Needed: the driven jaw of a small robot hand, 1,000 a year. Datum: the jaw's pivot is the z axis, y points to its tip, and −x is the gripping side.

Two horns, 19.2 across, face outward at z ±18.2, each with four M3 on a 14 circle; only the upper one drives. Between them is the servo, 24.7 wide: the corners of its head lie within 15.2 mm of the pivot, and its tail reaches 35.1 from the pivot toward the finger. The jaw swings from 10° past straight ahead, toward the finger, to 100° open. The palm's walls beside the servo come to 11.5 mm from the pivot, at the height of the horns and outward.

The opposite finger ends about 80 mm ahead of the pivot. The jaw presses a can with 17 N, 58 mm out, through a glued foam pad, 50 long, 3 thick and 18 narrowing to 8 wide, that starts 29 from the pivot. The servo case can reach 70 °C.

The palm's walls and the screws squeeze the ears from both sides. The screw heads' 6 mm bores reach 10 mm from the pivot, so an ear of radius 11 leaves 1 mm of seat beyond them and still passes the palm by 0.5. The ears' tips are sunk to the screws' seats, so the rear bores have no wall on the outside.

The fork's bridge starts 17 from the pivot, clear of the corners of the servo's head. Swung 10° toward the finger, it still passes the tail's flank by about 2.5. From there a blade runs to 82, just past the finger's end, and narrows from 23 to 10 wide, so the pad fits with a margin all round. At its root it is about 15 thick, and 17 N × 36 mm bends it at about 0.7 MPa if solid. That is why it can be hollowed by small holes, those in the back blind so that no support sticks in them under the pad.

It is printed lying on its gripping side, with the layers along the blade. PETG suits the servo's heat. The horn seats are open behind with a lead-in, so the fork slides straight on.

The model, in CadQuery:

```python
"""Moving jaw."""

import math
import cadquery as cq

HORN_D = 19.2
HORN_FACE = 18.2
HORN_PCD = 14
FIT = 0.1
LEAD_IN = 0.6
FORK_IN, EAR_R = 17.4, 12  # half the gap of the fork; EAR_R only sets how far the horn seats' cuts run out behind and how steep their lead-in is, since this jaw's ears have the radius JAW_R
M3 = 3
M3_CLEAR = 3.3
M3_BORE = 6
M3_GRIP = 3
JAW_R, JAW_HALF, JAW_BRIDGE, JAW_TIP, JAW_EDGE = 11, 23, (17, 22), 82, 0.6
JAW_BACK = [(8, JAW_BRIDGE[1]), (7, JAW_BRIDGE[1]), (3.2, 58.5), (-7.5, JAW_TIP, 2)]
JAW_FACE, JAW_FACE_SLANT = -9, 3.6  # the plane of the teeth's lands
JAW_TEETH, JAW_TOOTH = ((42, 62), (65, 72.5)), 1.5
JAW_BLADE = [(11.5, JAW_BRIDGE[1], 5), (5, JAW_TIP, 4)]
JAW_HOLES, JAW_HOLE_AT, JAW_HOLE_STEP, JAW_HOLE_D = 4, (1.2, 29), (-1, 10), 2
JAW_BACK_HOLES, JAW_BACK_FLOOR = range(24, 75, 10), -7  # blind, since supports would stick in them under the pad
JAW_EAR_STEP = [(0, -7.5), (3.5, -2.5), (2 * JAW_R, -2.5), (2 * JAW_R, -2 * JAW_R)]  # the ears' tips are sunk to the screws' seats
JAW_PAD_Y = (29, 79)


def horn_seats(reach=12):
    """A shallow seat that centres each horn, open toward the ear's tip with a lead-in, and its four counterbored holes."""
    inner, head = FORK_IN - FIT, HORN_FACE + M3_GRIP
    r = HORN_D / 2 + 2 * FIT
    seat = (
        cq.Workplane("XY", origin=(0, 0, inner))
        .moveTo(-r, -2 * EAR_R)
        .lineTo(-r, 0)
        .threePointArc((0, r), (r, 0))
        .lineTo(r, -2 * EAR_R)
        .close()
        .extrude(HORN_FACE - inner)
    )
    lead_in = (
        cq.Workplane("YZ", origin=(-r, 0, 0))
        .polyline([(-HORN_D / 2, HORN_FACE), (-2 * EAR_R, HORN_FACE), (-2 * EAR_R, HORN_FACE + 4 * LEAD_IN)])
        .close()
        .extrude(2 * r)
    )
    screws = (
        cq.Workplane("XY", origin=(0, 0, HORN_FACE))
        .polarArray(HORN_PCD / 2, 45, 360, 4)
        .circle(M3_CLEAR / 2)
        .extrude(M3_GRIP)
    )
    bores = (
        cq.Workplane("XY", origin=(0, 0, head))
        .polarArray(HORN_PCD / 2, 45, 360, 4)
        .circle(M3_BORE / 2)
        .extrude(reach)
    )
    return seat.union(lead_in).union(screws).union(bores).mirror("XY", union=True)


def horn_driver_hole(reach=15):
    """Lets a driver reach the screw in the output shaft."""
    return cq.Workplane("XY", origin=(0, 0, FORK_IN)).circle(M3 / 2).extrude(HORN_FACE + reach - FORK_IN)


def face(y):
    return JAW_FACE - (y - JAW_PAD_Y[0]) * math.tan(math.radians(JAW_FACE_SLANT))


holes = [(JAW_HOLE_AT[0] + k * JAW_HOLE_STEP[0], JAW_HOLE_AT[1] + k * JAW_HOLE_STEP[1]) for k in range(JAW_HOLES)]
last_land = JAW_TEETH[-1][1]  # from here to the tip the face is level, and lies on the printer's bed

# the back's first line aims at (JAW_R, 0) and meets the ear's circle at this angle
meet = 2 * math.atan2(JAW_R - JAW_BACK[0][0], JAW_BACK[0][1])
tip_x, tip_y, tip_r = JAW_BACK[-1]
jaw = (
    cq.Workplane("XY", origin=(0, 0, -JAW_HALF))
    .moveTo(-JAW_R, 0)
    .threePointArc((0, -JAW_R), (JAW_R * math.cos(meet), JAW_R * math.sin(meet)))
    .polyline(
        [p[:2] for p in JAW_BACK]
        + [
            (face(last_land), JAW_TIP),
            (face(last_land), last_land),
            (face(JAW_BRIDGE[1]), JAW_BRIDGE[1]),
            (-JAW_R, JAW_BRIDGE[1]),
        ],
        includeCurrent=True,
    )
    .close()
    .extrude(2 * JAW_HALF)
    .edges(cq.selectors.NearestToPointSelector((tip_x, tip_y, 0)))
    .fillet(tip_r)
    .edges("<Z or >Z")
    .filter(lambda e: e.Center().y < JAW_BRIDGE[1] - 1)
    .chamfer(JAW_EDGE)
)

# seen from its face: a fork, and a blade that tapers to a round tip
shoulder = JAW_BRIDGE[1] - FIT
(root_z, _, root_r), (end_z, _, end_r) = JAW_BLADE
half = [(-2 * JAW_R, JAW_HALF), (shoulder, JAW_HALF), (shoulder, root_z), (JAW_TIP, end_z)]
plan = (
    cq.Workplane("YZ", origin=(-2 * JAW_R, 0, 0))
    .polyline(half + [(y, -z) for y, z in reversed(half)])
    .close()
    .extrude(4 * JAW_R)
    .edges("|X and (>Z or <Z)")
    .edges(">Y")
    .fillet(2)
    .edges(cq.selectors.BoxSelector((-1, shoulder - 1, -root_z - 1), (1, shoulder + 1, root_z + 1)))
    .fillet(root_r)
    .edges("|X and >Y")
    .fillet(end_r)
)
jaw = jaw.intersect(plan)

fork = (
    cq.Workplane("XY", origin=(0, JAW_BRIDGE[0] / 2 - JAW_R, 0))
    .box(4 * JAW_R, JAW_BRIDGE[0] + 2 * JAW_R, 2 * FORK_IN)
    .edges("|X and >Y")
    .fillet(2)
)
jaw = jaw.cut(fork)

for start, end in JAW_TEETH:
    tooth = (
        cq.Workplane("XY", origin=(0, 0, -JAW_HALF))
        .polyline([(face(start), start), (face(end) + JAW_TOOTH, end), (face(end), end)])
        .close()
        .extrude(2 * JAW_HALF)
    )
    jaw = jaw.cut(tooth)

jaw = jaw.cut(
    cq.Workplane("XY", origin=(0, 0, -JAW_HALF))
    .pushPoints(holes)
    .circle(JAW_HOLE_D / 2)
    .extrude(2 * JAW_HALF)
)
jaw = jaw.cut(
    cq.Workplane("YZ", origin=(JAW_BACK_FLOOR, 0, 0))
    .pushPoints([(y, 0) for y in JAW_BACK_HOLES])
    .circle(JAW_HOLE_D / 2)
    .extrude(2 * JAW_R - JAW_BACK_FLOOR)
)

ear_step = (
    cq.Workplane("XY", origin=(0, 0, HORN_FACE + M3_GRIP))
    .polyline(JAW_EAR_STEP + [(-x, y) for x, y in JAW_EAR_STEP[:0:-1]])
    .close()
    .extrude(JAW_HALF - HORN_FACE - M3_GRIP)
)
jaw = jaw.cut(ear_step).cut(ear_step.mirror("XY"))

result = jaw.cut(horn_seats()).cut(horn_driver_hole())
```
